Tall glass doors on a china cabinet get a light grille in front of the pane. This part is its vertical member, 1,200 a year.

Measured from the foot of the door's opening, on its centreline:
- the opening is 941 mm high;
- beyond it, at foot and head, the frame has a seat 10 mm long, 11.2 mm wide and 6 mm deep, open to the rear, with 3.5 mm radii in its corners;
- two horizontal bars, 11 mm wide and 6 mm thick, cross at 320 and 643 mm. They lie in the same plane, and are put in before this one, from behind;
- the pane lies flat against the back of all the bars.

It carries no load beyond a duster. It's seen from close by, with light behind it.

All the bars share one plane 6 mm thick, so they have to be halved into each other. This one has two notches, 11.2 mm wide and 3 mm deep, cut from the front. It then drops over the horizontal bars from behind, and the rear stays flat for the pane.

The bar is oak, 11 mm wide and 6 mm thick, with the grain along it. It is 953 mm long, so 6 mm of each end lies in its seat. That stops short of the rounded corners, which start 6.5 mm in, and the ends need no shaping.

The front edges have a 2 mm round, which softens the line against the light and holds varnish better than a sharp edge. It is sawn, profiled in lengths and notched, then glued in bare. Stain and varnish go on with the whole door, as glue won't hold on varnish.

CAD program (CadQuery, mm):

```python
"""Upright bar. A grille bar, halved where it crosses another.

Drawn lying on its back along X, with the head towards +X and the front up.
The origin is at the middle of the opening's height, on the bar's rear face.
"""

import cadquery as cq

SILL, HEAD, SHELVES = 823, 1839, (1178, 1501)
FIT = 0.2
OVERLAP = 5
TOP_RAIL = 97
BOTTOM_RAIL = 36
RISE = 48
BAR_W, BAR_T, BAR_R, BAR_LAP = 11, 6, 2, 6
WINDOW_FOOT, SHOULDER = SILL - OVERLAP + BOTTOM_RAIL, HEAD + OVERLAP - TOP_RAIL
WINDOW = SHOULDER + RISE - WINDOW_FOOT
SHELF_GLASS = 8
BARS = [z - SHELF_GLASS / 2 - WINDOW_FOOT for z in SHELVES]

halvings = (
    cq.Workplane("XY", origin=(0, 0, BAR_T / 2))
    .pushPoints([(y - WINDOW / 2, 0) for y in BARS])
    .rect(BAR_W + FIT, BAR_W)
    .extrude(BAR_T)
)

bar = (
    cq.Workplane("XY")
    .box(WINDOW + 2 * BAR_LAP, BAR_W, BAR_T, centered=(True, True, False))
    .edges("|X").edges(">Z")
    .fillet(BAR_R)
    .cut(halvings)
)

result = bar
```
